In a book scanner, an open book lies on two sloping plywood boards, each 18 mm thick, and is pushed back until its covers meet a stop at each board's rear edge. That sets where the camera's picture begins. The stop belongs near the board's lower end, between 10 and 110 mm up the slope. Covers are about 4 mm thick, and nothing may stand higher, because the scanning head comes down close above. Under the board, a steel ear begins 16 mm in from the rear edge. Allow for a push of 100 N from the operator, and for valuable bindings. Yearly need: 60.

What touches a valuable binding should be smooth and no harder than needed, so the stop is walnut. It is sawn from planed stock and rebated to an L, which hooks round the board's rear edge.

The upright leg is 5 mm thick and stands 3 mm above the board's face: enough to catch a cover, and lower than the cover itself, so the head meets nothing new. Sharp edges there could mark a binding, so all those that stand above the board, at the ends too, are rounded to 1 mm. That leaves 2 mm of flat face to meet the cover's edge. The rounding ends at the board's face, so the glued faces keep their full length. The other leg laps 12 mm under the board, 4 mm short of the steel ear.

The L sets its own height when it is pushed home, and gives glue two faces. Over 90 mm of length they make 90 × (18 + 12) = 2,700 mm², over which a 100 N push averages only 0.04 MPa. But the push acts up to 2 mm above the board's face, 11 mm above the middle of the glued edge, and so pries at the joint. Even alone, the edge face would see 100 / (90 × 18) + 6 × 100 × 11 / (90 × 18²) = 0.29 MPa at its top, still far below the several MPa that wood glue holds. The length also gives the cover a long edge to square itself against. The section is symmetrical end to end, so one piece fits either board.

The part in CadQuery (millimetres):

```python
"""Book stop. The origin lies on the board's face at its rear edge, 60 mm up the slope from the board's lower end; X runs along the slope, Y to the rear and Z out of the face."""

import cadquery as cq

BOOK_STOP_L = 90
BOOK_STOP_T = 5
BOOK_STOP_RISE = 3
BOOK_STOP_LAP = 12
BOOK_STOP_R = 1  # on all edges above the board
BOARD_T = 18

t, back = BOOK_STOP_T, -BOARD_T

# The lip above the board is rounded first, and the L joined on below it
lip = (
    cq.Workplane("XY")
    .box(BOOK_STOP_L, t, BOOK_STOP_RISE, centered=(True, False, False))
    .edges("not <Z")
    .fillet(BOOK_STOP_R)
)
angle = (
    cq.Workplane("YZ")
    .polyline([(0, 0), (0, back), (-BOOK_STOP_LAP, back), (-BOOK_STOP_LAP, back - t), (t, back - t), (t, 0)])
    .close()
    .extrude(BOOK_STOP_L / 2, both=True)
)

result = lip.union(angle)
```
